- Carries two valve rockers inside a helium drive and holds both valve bodies and the rod's bush in their bores.
- Datum: the valve plate's underside on the piston rod axis; x toward the motor, z up.
- Valves at (18, 11) and (27, −11): each body has a 15.5 mm shoulder at z = 0 and a 9 mm nose 3.5 mm long below it, with a 3 mm stem through. The noses are the only accurate location.
- Rocker pivots: 4 mm pins along x at z = −10.5, centred at (18, 21) and (27, −21). Rocker with bush flanges: 8.5 mm wide.
- Openings: 8 mm rod at (0, 0); 6 mm gas port at (38.8, −11).
- To be kept in from below: the rod's bush, 14 mm across, which ends at z = 0; and the O-ring round the inlet's stem, in a 5.4 mm recess that is open at the nose's end.
- M4 threads at (−10, ±14) and (41, 0).
- Room: a 70 mm well centred at x = 14.
- Loads: gas pushes each body down with 250 N and the rod's bush with 140 N; each pivot is pulled down with 25 N, 72 times a minute.
- 300 a year.

If one part holds both the valves and the pivots, the distance from each pivot to its valve depends on that part alone. So it is milled from a 6061 block, with the pin holes reamed in a jig.

The base is a disc 67 mm across and 5 mm thick, 1.5 mm clear of the well. Two 9 mm counterbores take the noses and locate the disc. They are 3.6 mm deep, so the bodies bear on their shoulders, over the disc's full thickness. Three M4 screws share at most 500 + 140 + 50 = 690 N from bodies, bush and pivots, easily within their strength.

At each pivot a post of 16 × 9 mm hangs from the disc and is slotted 8.8 mm wide, which leaves the rocker 0.3 mm. The two cheeks are 3.6 mm thick. Beside the pin each has 3.6 × 5 = 18 mm², so 13 N gives less than 1 MPa. The 3.98 mm holes grip the pins.

Plain clearance holes pass rod, stems and gas. The rod's is 8.5 mm, which leaves a ledge 2.75 mm wide under the bush. The stems' are 3.4 mm, which leaves a floor 1.4 mm thick under the inlet's O-ring.

The model, in FreeCAD:

```python
"""Rocker bracket."""

import FreeCAD as App
import Part
from FreeCAD import Vector

CLEAR = {3: 3.4, 4: 4.5, 5: 5.5, 6: 6.6}
PRESS = 0.01
PLAY = 0.05
RIGHT = Vector(1, 0, 0)
AXIS_Z = 86
CASE_TOP = 44
WELL_X = 14
CAM_BEARING = (20, 23.8, 32, 7)
ROD_HOLE = 8.5
INLET, EXHAUST = (18, 11), (27, -11)
PIVOT_Y = 21
PIVOT_D = 4
PIVOT_RISE = 14.5
ROCKER_W = 7
PIVOT_FLANGE_T = 0.75
PIVOT_Z = AXIS_Z + CAM_BEARING[2] / 2 + PIVOT_RISE
PIVOTS = [(INLET[0], PIVOT_Y), (EXHAUST[0], -PIVOT_Y)]
BRACKET_D, BRACKET_T, POST_L, POST_W, FORK_W, FORK_H = 67, 5, 16, 9, ROCKER_W + 2 * PIVOT_FLANGE_T + 0.3, 11
BRACKET_SCREWS, EXHAUST_VENT = [(-10, 14), (-10, -14), (41, 0)], (EXHAUST[0] + 11.8, EXHAUST[1])
GAS_D = 5
VALVE_NOSE = (9, 3.5)
PLATE_Z = AXIS_Z + CASE_TOP
REGISTER = 3
VALVE_Z = PLATE_Z - REGISTER


def rod(d, start, end, at=(0, 0)):
    return Part.makeCylinder(d / 2, end - start, Vector(at[0], at[1], start))


def box(length, width, start, end, at):
    corner = Vector(at[0] - length / 2, at[1] - width / 2, start)
    return Part.makeBox(length, width, end - start, corner)


pivot = PIVOT_Z - VALVE_Z

posts = []
for x, y in PIVOTS:
    post = box(POST_L, POST_W, pivot - POST_W / 2, -BRACKET_T, (x, y))
    fork = box(FORK_W, POST_W, pivot - FORK_H / 2, pivot + FORK_H / 2, (x, y))
    pin = Part.makeCylinder(PIVOT_D / 2 - PRESS, POST_L, Vector(x - POST_L / 2, y, pivot), RIGHT)
    posts.append(post.cut(fork).cut(pin))

bracket = rod(BRACKET_D, -BRACKET_T, 0, (WELL_X, 0)).multiFuse(posts)

bores = []
for d, at in (ROD_HOLE, [(0, 0)]), (CLEAR[3], [INLET, EXHAUST]), (GAS_D + 1, [EXHAUST_VENT]), (CLEAR[4], BRACKET_SCREWS):
    bores += [rod(d, -BRACKET_T, 0, p) for p in at]
bores += [rod(VALVE_NOSE[0], -VALVE_NOSE[1] - 2 * PLAY, 0, p) for p in (INLET, EXHAUST)]

result = bracket.cut(bores).removeSplitter()
Part.show(result)
```
